- Upper cover of the robot corner where the operator's buttons are. Datum: the robot's middle and the floor.
- Below lies a scanner slot, open up to z 220. This cover carries a steel floor plate from z 220 to 222. Above, a bumper starts at z 289, with ribs inside from z 300.
- The cover beneath has faces at x 430 and y 650, a 65 mm corner, and 45 degree ramps to x 410 and y 628.
- Frame faces: y 398, with M6 clearance holes at x 362 and 390, z 262; x 224, with holes at y 608, z 243 and 273.
- Four buttons, heads 22 across, on a plate across the corner behind: three at z 246, 27 apart, one at z 271.
- Two signal lenses, 31 x 56, one for each face; a 22 mm emergency stop.
- Sensors must sit inside the bumper.
- 400 needed yearly.

I follow the outline below with one strip of 2 mm DC01, laser-cut, bent, rolled at the corner and powder coated. Its end flanges carry clinched M6 nuts.

The buttons' heads reach from z 235 to 282, so the window runs from 230 to 286 and round the whole curve, 4 mm into each flat face. That leaves only 10 mm of sheet below and 12 above. The lower strip is stiffened by a floor plate welded in behind it.

The general top edge is z 288, 1 mm under the bumper. Round the corner, beyond x 280 and y 450, a tongue goes up to 298. It carries the sensors inside the bumper and stays 2 mm under the ribs. Lens openings are 31.5 x 56.5, centred at y 521 and x 280. The stop's hole is 22.3, at y 452, clear of the lens.

CAD program (OpenSCAD, mm):

```openscad
// Control shield.

$fn = 96;
eps = 0.01;

SIDE_X = 410;                    // the waist: faces of hatches and drawers
END_Y = 628;
SKIN = 2;                        // sheet of all covers
BODY_X = 430;
BODY_Y = 650;
BODY_R = 65;
SEAM_X = 224;
SEAM_Y = 398;
SLOT_Z1 = 220;
BAND_Z = 288;
FLANGE_X = 348;                  // where the corner covers' return flanges end
FLANGE_Y = 596;
RIB_SCREWS = [[362, 262], [390, 262]];     // (x, z) in the rib
WALL_SCREWS = [[608, 243], [608, 273]];    // (y, z) in the wall
TONGUE_Y = 450;                  // the shield's tongue goes up into the bumper
TONGUE_X = 280;
TONGUE_Z = 298;
LENS_W = 31;
LENS_H = 56;
LENS_R = 5;
LENS_Z = 254;
LENS_Y = 521;
LENS_X = 280;
STOP_Y = 452;                    // IEC 60947-5-1 panel hole
STOP_Z = 256;
STOP_HOLE = 22.3;
WINDOW_Z0 = 230;                 // control panel
WINDOW_Z1 = 286;
WINDOW_R = 4;
CLINCH_HOLE = 8.7;

BEND_R = 2 * SKIN;               // outside radius of the bends

// Extrudes a (y, z) profile from x toward +x.
module at_x(x, length) {
    translate([x, 0, 0]) rotate([90, 0, 90]) linear_extrude(length) children();
}

// Extrudes an (x, z) profile from y toward -y.
module at_y(y, length) {
    translate([0, y, 0]) rotate([90, 0, 0]) linear_extrude(length) children();
}

// A rectangle with round corners.
module panel(u0, u1, v0, v1, radius) {
    offset(r = radius) offset(delta = -radius)
        translate([u0, v0]) square([u1 - u0, v1 - v0]);
}

module lens(u) {
    w = LENS_W + 0.5;
    h = LENS_H + 0.5;
    panel(u - w / 2, u + w / 2, LENS_Z - h / 2, LENS_Z + h / 2, LENS_R);
}

module cover_outline() {
    hull() {
        translate([BODY_X - BODY_R, BODY_Y - BODY_R]) circle(BODY_R, $fn = 360);
        offset(r = BEND_R) offset(delta = -BEND_R) polygon([
            [SEAM_X, SEAM_Y],
            [SIDE_X, SEAM_Y],
            [BODY_X, SEAM_Y + BODY_X - SIDE_X],
            [BODY_X, BODY_Y - BODY_R],
            [BODY_X - BODY_R, BODY_Y],
            [SEAM_X + BODY_Y - END_Y, BODY_Y],
            [SEAM_X, END_Y]
        ]);
    }
}

// Section of the bent sheet, open between its return flanges.
module cover_section() {
    difference() {
        cover_outline();
        offset(delta = -SKIN) cover_outline();
        translate([SEAM_X - 1, SEAM_Y - 1])
            square([FLANGE_X - SEAM_X + 1, FLANGE_Y - SEAM_Y + 1]);
    }
}

module clinch_holes() {
    at_y(SEAM_Y + SKIN + eps, SKIN + 2 * eps)
        for (p = RIB_SCREWS) translate(p) circle(d = CLINCH_HOLE);
    at_x(SEAM_X - eps, SKIN + 2 * eps)
        for (p = WALL_SCREWS) translate(p) circle(d = CLINCH_HOLE);
}

module upper_shield() {
    difference() {
        translate([0, 0, SLOT_Z1]) linear_extrude(TONGUE_Z - SLOT_Z1) cover_section();

        // only the tongue rises above the band
        translate([0, 0, BAND_Z]) cube([BODY_X + 1, TONGUE_Y, TONGUE_Z - BAND_Z + 1]);
        translate([0, 0, BAND_Z]) cube([TONGUE_X, BODY_Y + 1, TONGUE_Z - BAND_Z + 1]);

        at_x(BODY_X - SKIN - eps, SKIN + 2 * eps) {
            lens(LENS_Y);
            translate([STOP_Y, STOP_Z]) circle(d = STOP_HOLE);
        }
        at_y(BODY_Y + eps, SKIN + 2 * eps) lens(LENS_X);
        clinch_holes();
    }
}

// The control panel's window wraps around the round corner.
module window() {
    start_y = BODY_Y - BODY_R;
    start_x = BODY_X - BODY_R;
    at_x(start_x, BODY_R + 1)
        panel(start_y - WINDOW_R, start_y + 2 * BODY_R, WINDOW_Z0, WINDOW_Z1, WINDOW_R);
    at_y(BODY_Y + 1, BODY_R + 1)
        panel(start_x - WINDOW_R, start_x + 2 * BODY_R, WINDOW_Z0, WINDOW_Z1, WINDOW_R);
}

difference() {
    upper_shield();
    window();
}
```
